A soldering robot's arm stands on a riser, and the riser must be joined to a carriage that runs along a bridge. This part joins them. Datum: carriage centre, at the top of its two necks; x along the bridge, z up.

- Necks: at y = ±40, each 13 wide, x = -37 to 42.5. M5 threads, 8.5 deep, at x = 0 and 21.5; sliding 4 mm dowel holes at x = 38.5.
- Riser: its foot covers x = -7 to 32, y = ±49, at z = 15.5. M5 screws reach 9 mm below it at x = -0.5 and 12.5, y = ±28; fixed 4 mm dowels reach 7.5 mm below it at x = 11, y = ±40.
- A fixed cover strip runs between the necks, y = ±32.5; its screw heads rise to z = 1.2.
- Load: 27 N m tipping the arm forward, 8 N m sideways.
- The arm must return square after a rebuild.
- 200 a year.

The part has to bridge a fixed strip while holding the arm square. I mill it from 6061-T6 and powder-coat it with the fits, the threads and the bolted faces masked: the pads' undersides, the riser's seat and the floors under the screw heads. Powder there would creep under the screws and tilt the arm.

A plate 10 mm thick, 91 x 98 mm, fills the upper part of the 15.5 mm height. Two pads, 13 mm wide and 5.5 mm high, stand on the necks. The plate thus passes more than 4 mm above the strip's screw heads.

Four M5 screws hold it to the carriage. The riser covers them, so their heads are sunk and end 2 mm below the top face. Tipping pulls on the rear pair with 27 / 0.080 = 338 N, or 169 N a screw, and the sideways moment adds about 130 N. That is light for M5.

The riser's four screws find threads through the full 10 mm. Two dowels are pressed in here and slide into the carriage; the riser's own two slide into reamed holes in this plate. Squareness therefore rests on pins, and not on screw clearance.

CAD program (build123d, mm):

```python
"""Saddle, drawn in the machine's coordinates: the brief's datum lies at (221, 53, 267.5)."""

import functools
from collections import namedtuple
from build123d import *

X, Y, Z = Vector(1, 0, 0), Vector(0, 1, 0), Vector(0, 0, 1)
CUT = Mode.SUBTRACT
CAP = "ISO4762"
FLAT = "ISO10642"
PITCH = {2: 0.4, 2.5: 0.45, 3: 0.5, 4: 0.7, 5: 0.8, 6: 1, 8: 1.25}
CLEARANCE = {2: 2.4, 2.5: 2.9, 3: 3.4, 4: 4.5, 5: 5.5, 6: 6.6, 8: 9}
COUNTERBORE = {2.5: 5.2, 3: 6.1, 4: 7.6, 5: 9.5, 6: 11}
Screws = namedtuple("Screws", "kind d length way grip seats")
Pins = namedtuple("Pins", "d length way starts")
PIN_TIGHT = 0.02
SLIP = 0.02
SHEET = 1.5


def about(middle, size):
    return (middle - size / 2, middle + size / 2)


def mid(span):
    return (span[0] + span[1]) / 2


def inset(span, by):
    return (span[0] + by, span[1] - by)


def grid(xs, ys, zs):
    xs, ys, zs = (v if isinstance(v, (tuple, list)) else (v,) for v in (xs, ys, zs))
    return [Vector(x, y, z) for x in xs for y in ys for z in zs]


BEAM_Y = (SHEET, 104.5)
BEAM_MID = mid(BEAM_Y)
CARRIAGE_MID = 221
CARRIAGE_Y = about(BEAM_MID, 93)
NECK_W = 13
NECK_TOP = 267.5
NECK_Y = inset(CARRIAGE_Y, NECK_W / 2)
X_BLOCK_X = about(CARRIAGE_MID, 43)
ARM_MID = 330
ARM_Z = about(ARM_MID, 60)
SADDLE_X, SADDLE_Y, SADDLE_Z, SADDLE_PAD = (214, 305), about(BEAM_MID, 98), (273, 283), 272
SADDLE_SCREWS = Screws(CAP, 5, 16, -Z, 8.5, grid((CARRIAGE_MID, X_BLOCK_X[1]), NECK_Y, NECK_TOP + 8.5))
SADDLE_DOWELS = Pins(4, 24, -Z, grid(259.5, NECK_Y, SADDLE_Z[1]))  # with the riser's, they keep Y square to X
RISER_SCREWS = Screws(CAP, 5, 20, -Z, 11, grid(about(227, 13), about(BEAM_MID, 56), SADDLE_Z[1] + 11))
RISER_DOWELS = Pins(4, 24, -Z, grid(232, NECK_Y, ARM_Z[0] - 0.5))


def across(axis, at):
    """The sketch plane across an axis. Its coordinates are y, z across X; x, z across Y; x, y across Z."""
    return Plane.YZ.offset(at) if axis == X else Plane.XZ.offset(-at) if axis == Y else Plane.XY.offset(at)


def corners(u, v, radius=0):
    return [(u[0], v[0], radius), (u[1], v[0], radius), (u[1], v[1], radius), (u[0], v[1], radius)]


def outline(plane, points):
    """A closed sketch through the points; a third number rounds that corner."""
    with BuildSketch(plane) as sketch:
        Polygon(*[point[:2] for point in points], align=None)
        for point in points:
            if len(point) > 2 and point[2]:
                fillet(sketch.vertices().sort_by_distance((*point[:2], 0))[0], point[2])
    return sketch.sketch


def prism(axis, span, points, mode=Mode.ADD):
    extrude(outline(across(axis, span[0]), points), span[1] - span[0], dir=axis, mode=mode)


def block(x, y, z, mode=Mode.ADD):
    with Locations((mid(x), mid(y), mid(z))):
        Box(abs(x[1] - x[0]), abs(y[1] - y[0]), abs(z[1] - z[0]), mode=mode)


def rods(starts, way, d, length, mode=Mode.ADD):
    with Locations(*[Plane(origin=start, z_dir=way) for start in starts]):
        Cylinder(d / 2, length, align=(Align.CENTER, Align.CENTER, Align.MIN), mode=mode)


def holes(starts, way, d, depth):
    rods(starts, way, d, depth, CUT)


def clear(screws, sink=0):
    """Clearance holes, countersunk for flat screws, or counterbored by sink."""
    holes(screws.seats, screws.way, CLEARANCE[screws.d], screws.grip)
    if sink:
        holes(screws.seats, -screws.way, COUNTERBORE[screws.d], sink)
    if screws.kind == FLAT:
        rim = 1.12 * screws.d
        with Locations(*[Plane(origin=seat, z_dir=screws.way) for seat in screws.seats]):
            Cone(rim, screws.d / 2, rim - screws.d / 2, align=(Align.CENTER, Align.CENTER, Align.MIN), mode=CUT)


def mouths(screws):
    return [seat + screws.way * screws.grip for seat in screws.seats]


def tapped(starts, way, d, depth):
    """Blind threads, with the tap drill two pitches deeper."""
    holes(starts, way, d, depth)
    holes(starts, way, round(d - PITCH[d], 2), depth + 2 * PITCH[d])


def tap(screws, through=0):
    if through:
        holes(mouths(screws), screws.way, screws.d, through)
    else:
        tapped(mouths(screws), screws.way, screws.d, screws.length - screws.grip + 2 * PITCH[screws.d])


def ream(pins, play=0):
    holes([start - pins.way * 2 for start in pins.starts], pins.way, pins.d + play, pins.length + 3)


def origin(*datum):
    """Sets the piece's own origin at this datum, and leaves the solid where it is drawn."""
    def decorate(make):
        @functools.wraps(make)
        def piece():
            return Pos(*datum) * Part([make().solid().moved(Pos(*datum).inverse())])
        piece.datum = Vector(*datum)
        return piece
    return decorate


@origin(SADDLE_X[0], BEAM_MID, SADDLE_Z[0])
def make_saddle():
    with BuildPart() as saddle:
        prism(Z, SADDLE_Z, corners(SADDLE_X, SADDLE_Y, 2))
        for y in NECK_Y:
            block((SADDLE_X[0], SADDLE_PAD), about(y, NECK_W), (NECK_TOP, SADDLE_Z[0]))
        clear(SADDLE_SCREWS, sink=8)
        tap(RISER_SCREWS, through=SADDLE_Z[1] - SADDLE_Z[0])
        ream(SADDLE_DOWELS, -PIN_TIGHT)
        ream(RISER_DOWELS, SLIP)
    return saddle.part


result = make_saddle()
```
